In a robot's shoulder, a reducer's wave generator spins at up to 4,725 rpm under an opening in the cast aluminium arm. The opening must be closed so that grease stays on the generator.

Heights are from the top of the arm's web, on the reducer's axis.
- Opening: Ø84 H7, with a 0.5 mm chamfer at its top, through a web 12 mm thick. The web may be drilled and tapped.
- The generator's top is at −14. Leave 3 to 5 mm above it for grease.
- Sixteen M5 cap screws stand on the web on a 100 mm circle, evenly spaced, with heads Ø8.5 × 5. They are tightened before this part goes on, and must stay reachable.
- Free height above the web: 65 mm.
- Removable from above for regreasing.
- No load but the grease's own pressure. 400 a year.

The grease space sets the depth. A plug reaching 10 mm into the opening leaves 4 mm over the generator. It is Ø83.85, so it drops into the Ø84 bore and centres itself.

The screw heads leave little room for a rim: their inner edges lie at radius 45.75. The rim therefore stops at radius 45, which still gives 2.5 mm of seat round the opening's chamfer. Four small ears reach out between the heads to M3 screws at radius 48, with about 1 mm to spare on either side.

I mill it from 6061 plate, spigot first, then hold it by the spigot and hollow the top to Ø74. That leaves a 3 mm floor and a wall of nearly 5 mm, and takes out metal that does no work. The rim is 3 mm thick. A 0.5 mm chamfer leads the plug in.

CAD program (FreeCAD, mm):

```python
"""Grease cap. Plugs the opening over the shoulder's wave generator; the gap under it is packed with grease. z = 0 is its seat."""

import math
import FreeCAD as App
import Part
from FreeCAD import Vector

FLANGE_PLAY, LEAD_IN = 0.15, 0.5  # the plug's play in the opening, on the diameter; its chamfer
CLEAR = {3: 3.4, 4: 4.5, 5: 5.5, 6: 6.6, 12: 13}
ARM_WEB = 12
J1_OPENING = 84
CAP_GAP = 4
CAP_T = 3
CAP_RIM_R = 45
CAP_SCREW_R = 48
CAP_EAR_R = 4.5
CAP_POCKET_D = 74


def polar(radius, count, start=0.0):
    return [Vector(radius * math.cos(a), radius * math.sin(a), 0) for a in (math.radians(start + 360 * k / count) for k in range(count))]


def bore(d, z0, z1, at=(Vector(0, 0, 0),)):
    return [Part.makeCylinder(d / 2, z1 - z0, p + Vector(0, 0, z0)) for p in at]


CAP_DEPTH = ARM_WEB + 2 - CAP_GAP  # the wave generator ends 2 under the web's lower face


def grease_cap_plan():
    """The rim with four ears, blended into it by arcs that touch both."""
    blend_r = 4.5
    to_rim, to_ear = CAP_RIM_R + blend_r, CAP_EAR_R + blend_r
    swing = math.degrees(math.acos((to_rim**2 + CAP_SCREW_R**2 - to_ear**2) / (2 * to_rim * CAP_SCREW_R)))

    ears = polar(CAP_SCREW_R, 4, 45)
    tips = polar(CAP_SCREW_R + CAP_EAR_R, 4, 45)
    rim_middles = polar(CAP_RIM_R, 4, 90)
    rim_ends = polar(CAP_RIM_R, 4, 45 - swing)
    rim_starts = polar(CAP_RIM_R, 4, 45 + swing)
    centres_before = polar(to_rim, 4, 45 - swing)
    centres_after = polar(to_rim, 4, 45 + swing)

    def on_ear(ear, centre):
        return ear + (centre - ear) * (CAP_EAR_R / to_ear)

    def blend_middle(centre, p, q):
        return centre + ((p + q) * 0.5 - centre).normalize() * blend_r

    edges = []
    for k in range(4):
        p0, p3 = rim_ends[k], rim_starts[k]
        p1 = on_ear(ears[k], centres_before[k])
        p2 = on_ear(ears[k], centres_after[k])
        edges += [
            Part.Arc(p0, blend_middle(centres_before[k], p0, p1), p1).toShape(),
            Part.Arc(p1, tips[k], p2).toShape(),
            Part.Arc(p2, blend_middle(centres_after[k], p2, p3), p3).toShape(),
            Part.Arc(p3, rim_middles[k], rim_ends[(k + 1) % 4]).toShape(),
        ]
    return Part.Face(Part.Wire(edges))


r = (J1_OPENING - FLANGE_PLAY) / 2
flange = grease_cap_plan().extrude(Vector(0, 0, CAP_T))
plug = Part.makeCylinder(r, CAP_DEPTH - LEAD_IN, Vector(0, 0, LEAD_IN - CAP_DEPTH))
lead_in = Part.makeCone(r - LEAD_IN, r, LEAD_IN, Vector(0, 0, -CAP_DEPTH))
cap = flange.multiFuse([plug, lead_in]).removeSplitter()

holes = bore(CAP_POCKET_D, CAP_T - CAP_DEPTH, CAP_T)
holes += bore(CLEAR[3], 0, CAP_T, polar(CAP_SCREW_R, 4, 45))
for hole in holes:
    cap = cap.cut(hole)

result = cap.removeSplitter()
Part.show(result)
```
